- One shaft for a two-pole motor and the four pump wheels on its front end: 1.85 N m at about 2,850 rpm, clockwise seen from the fan.
- Datum: front face of the front bearing; minus is toward the pump.
- 6203 bearings at 0 to 12 and 127 to 139 mm.
- Rotor core: 22 mm bore, 42 to 117 mm, shrunk on. Part of its magnetic flux passes through the shaft.
- Lip seals for 16 mm at -8 to -1 and 142.5 to 149.5 mm; mechanical seal for 16 mm at -43 to -26 mm.
- Wheels: under 0.6 kg together, centred at -80 mm, pulling forward with 330 N. Their holes are 12.1 mm with two flats 10.1 mm apart. Wheels and spacers fill -112 to -43 mm, clamped by an M8 nut at 10 N m over a 2 mm spring washer. The front spacer, at -112 to -105 mm, is an end ring: its first 4 mm have an 8.5 mm hole, the rest a 12.1 mm one.
- Fan: 12 mm bore with one flat, 154 to 166 mm, kept on by a circlip.
- A fitter must be able to turn the shaft from the fan end.
- Clean water to 60 °C at the pump end; 20,000 a year.

The shaft has to be magnetic and stand in water. 420 stainless does both, though it resists rust less well than 304, so its wet end needs a test. It is turned from bar, milled, and ground on the seats.

Stiffness matters more than strength. Torsion in a 10 mm round would be only 16 × 1,850 / (π × 10³) = 9 MPa. Hung 86 mm ahead of the bearing's middle, the wheels sag about 6 × 86³ / (3 × 200,000 × 1,018) = 0.006 mm, even if the overhang were 12 mm throughout.

Diameters rise from both ends to 23.5 mm, so core, bearings, wheels and fan each stop on a shoulder of their own. The seal tracks are 16 mm and the bearing seats 17.01 mm, so a bearing passes the tracks without scratching them.

The nut pulls with about 10 / (0.2 × 0.008) = 6.2 kN. On the 62 mm² shoulder behind the wheels that is 100 MPa. Two flats 10 mm apart drive the wheels. The thread is right-hand, so starting tightens the nut. A screwdriver slot is cut in the fan end.

All three flats are milled with an 8 mm cutter, whose round end clears the edge of the 16 mm step behind the fan by 0.3 mm. A 10 mm cutter would run 0.3 mm into that edge, and nick the lead-in over which the rear lip seal is pushed.

CAD program (CadQuery, mm):

```python
"""Shaft, built along z from its threaded tip, which is at -124 mm in the brief.

Sizes named _X are measured back from the pump's inlet face; the brief's datum is at 198 there.
"""

import cadquery as cq

COVER_X = 156
SEAL_X = 155
SEAL_SHAFT = 16
STAGES, PITCH, SHEET = 4, 18, 0.8
SHROUD_Z = 5
BLADE = dict(r=34, centre=16.5, start=202, arc=110, width=3)  # 18 degrees at the eye, 15 at the tip
END_RING_L = 7
END_RING_FLOOR = 4
TIP_X, END_X, SEAT_SHAFT, FLATS, ROTOR_SHAFT, FAN_SHAFT, FAN_FLAT = 74, 370, 12, 10, 22, 12, 5
DRIVER_W, DRIVER_DEPTH = 1.6, 2  # a slot in the fan end, to turn or hold the shaft
BEARING_BORE = 17
BEARING_W = 12
FRONT_BEARING_X = 198
REAR_BEARING_X = 325
CORE_X = 240
CORE_L = 75
FAN_X = 352
FAN_HUB = 12
FAN_CLIP_D, FAN_CLIP_W = 11.5, 1.1  # DIN 471 groove
STAGE_X = [COVER_X - PITCH * (STAGES - k) for k in range(STAGES)]
HUB_Z = SHROUD_Z + SHEET + BLADE["width"]
END_RING_X = STAGE_X[0] + HUB_Z - END_RING_L


def section(*points):
    """A half section of (radius, z) corners, to be revolved."""
    return cq.Workplane("XZ").polyline(points).close()


def ring(outside, bore, length):
    return cq.Workplane("XY").circle(outside / 2).circle(bore / 2).extrude(length)


SHAFT_STEPS = [(8, END_RING_X + END_RING_FLOOR + 1), (SEAT_SHAFT, SEAL_X), (SEAL_SHAFT, FRONT_BEARING_X - 1), (BEARING_BORE + 0.01, FRONT_BEARING_X + BEARING_W),
               (ROTOR_SHAFT - 1, CORE_X), (ROTOR_SHAFT + 0.04, CORE_X + CORE_L), (ROTOR_SHAFT + 1.5, REAR_BEARING_X),
               (BEARING_BORE + 0.01, REAR_BEARING_X + BEARING_W + 1), (SEAL_SHAFT, FAN_X), (FAN_SHAFT, END_X)]
FLATS_X, FAN_FLAT_X, FLAT_CUTTER = SEAL_X - 6, FAN_X + 4, 8  # a 10 mm cutter would nick the rear seal's lead-in


def shaft_profile():
    """(radius, z) from the tip, with a lead-in on every outside corner but those of the widest step."""
    sizes, points, start = [0, *[d for d, _ in SHAFT_STEPS], 0], [], 0
    for before, (d, x), after in zip(sizes, SHAFT_STEPS, sizes[2:]):
        r, end, chamfer = d / 2, x - TIP_X, 0.5 if before else 0.9
        points += [(before / 2 if d - before < 1.5 else r - chamfer, start), (r, start + 0.9)] if before < d < max(sizes) else [(r, start)]
        points += [(r, end - 0.9), (after / 2 if d - after < 1.5 else r - chamfer, end)] if after < d < max(sizes) else [(r, end)]
        start = end
    return list(dict.fromkeys(points))


shaft = section(
    (0, 2.6), (1.5, 0), *shaft_profile(), (1.5, END_X - TIP_X), (0, END_X - TIP_X - 2.6)
).revolve(360, (0, 0, 0), (0, 1, 0))

flats = (
    cq.Workplane("YZ")
    .rarray(FLATS + FLAT_CUTTER, 1, 2, 1)
    .slot2D(2 * (FLATS_X - TIP_X) + FLAT_CUTTER, FLAT_CUTTER, 90)
    .extrude(FLATS, both=True)
)
fan_flat = (
    cq.Workplane("YZ")
    .center(FAN_FLAT + FLAT_CUTTER / 2, END_X - TIP_X)
    .slot2D(2 * (END_X - FAN_FLAT_X) + FLAT_CUTTER, FLAT_CUTTER, 90)
    .extrude(FLATS, both=True)
)
clip_groove = ring(BEARING_BORE, FAN_CLIP_D, FAN_CLIP_W).translate((0, 0, FAN_X + FAN_HUB - TIP_X))
driver_slot = (
    cq.Workplane("XY")
    .box(DRIVER_W, BEARING_BORE, DRIVER_DEPTH, centered=(True, True, False))
    .translate((0, 0, END_X - TIP_X - DRIVER_DEPTH))
)

result = shaft.cut(flats).cut(fan_flat).cut(clip_groove).cut(driver_slot)
```
